The gear leg of a trenching machine swings on two journals bolted to its case. This is the right one; no shaft passes through it. Datum: the case's machined pad.
- Case: a 72 mm bore, and six M10 threads on a 120 mm circle, for cap screws with 16 mm heads.
- A ball bearing in that bore has its outer face 10 mm inside the pad. It must float by about 0.5 mm and no more.
- Bush: 90 mm bore, from 92.5 to 138 mm out. Its inner end also takes side thrust.
- On assembly the journal drops through a 92 mm slot.
- Load: 16 kN at the middle of the bush; slow swings through 61 degrees.
- Oil inside, soil outside; a 62 × 8 mm rubber cap is available as a closure.
- 300 a year.

Slow swinging under 16 kN needs a large smooth journal more than strength. I cast it in iron round a core and turn it all over.

A spigot fits the case bore and reaches 9.5 in, which leaves the bearing its 0.5 of float. The flange is 144 across and 14 thick, with six 11 holes. Beyond it the neck is 101, the most that leaves the screw heads a little room (1.5 mm). The neck ends at 92 in a shoulder that takes the thrust against the bush.

The journal is 89.7, which gives 0.3 of play for grease and passes the slot. It runs to 144, right through the bush. Pressure there is 16,000 / (90 × 45) = 4 MPa.

The 62 bore lightens the part and takes the cap. Bending is greatest where the neck meets the flange: 16 kN × 101 mm gives 19 MPa, easy for cast iron.

The model, in CadQuery:

```python
"""Right trunnion. Its spigot is the stop for the floating 6207."""

import cadquery as cq

CLEAR = {3: 3.2, 4: 4.5, 6: 6.6, 8: 9, 10: 11, 12: 13.5, 16: 17.5}
BEARINGS = {"6204": (20, 47, 14), "NJ205": (25, 52, 15), "6206": (30, 62, 16), "6207": (35, 72, 17), "30209": (45, 85, 20.75)}
TUBE = 60
RAIL_X = 130
RAIL_SIDE = RAIL_X + TUBE / 2
TOWER_T = 12
JOURNAL_D = 90
HOUSING_FLANGE = 14
THRUST_X = 140
JOURNAL_PLAY = 0.3
PAD = {-1: 85, 1: 48}  # trunnion faces of the left and the right half
TRUNNION_PCD = 120
TRUNNION_FLANGE = 14
TRUNNION_PILOT = {-1: 62, 1: BEARINGS["6207"][1]}
TRUNNION_SPIGOT = 9.5

TOWER_OUT = RAIL_SIDE + TOWER_T

# z = 0 on the case's pad
shoulder = THRUST_X - PAD[1]
end = TOWER_OUT + HOUSING_FLANGE + 6 - PAD[1]

spigot = (
    cq.Workplane("XY")
    .circle((TRUNNION_PILOT[1] - 0.03) / 2)
    .extrude(-TRUNNION_SPIGOT)
    .faces("<Z").edges().chamfer(1)
)
flange = cq.Workplane("XY").circle(144 / 2).extrude(TRUNNION_FLANGE).edges("%CIRCLE").chamfer(1)
collar = cq.Workplane("XY").circle(101 / 2).extrude(shoulder).faces(">Z").edges().chamfer(0.5)
journal = (
    cq.Workplane("XY")
    .circle((JOURNAL_D - JOURNAL_PLAY) / 2)
    .extrude(end)
    .faces(">Z").edges().chamfer(2)
)

bore = cq.Workplane("XY", origin=(0, 0, -TRUNNION_SPIGOT)).circle(62 / 2).extrude(TRUNNION_SPIGOT + end)
screw_holes = (
    cq.Workplane("XY")
    .polarArray(TRUNNION_PCD / 2, 0, 360, 6)
    .circle(CLEAR[10] / 2)
    .extrude(TRUNNION_FLANGE)
)

result = (
    flange.union(spigot)
    .union(collar)
    .union(journal)
    .cut(bore)
    .edges(cq.selectors.RadiusNthSelector(0)).chamfer(1)
    .cut(screw_holes)
)
```
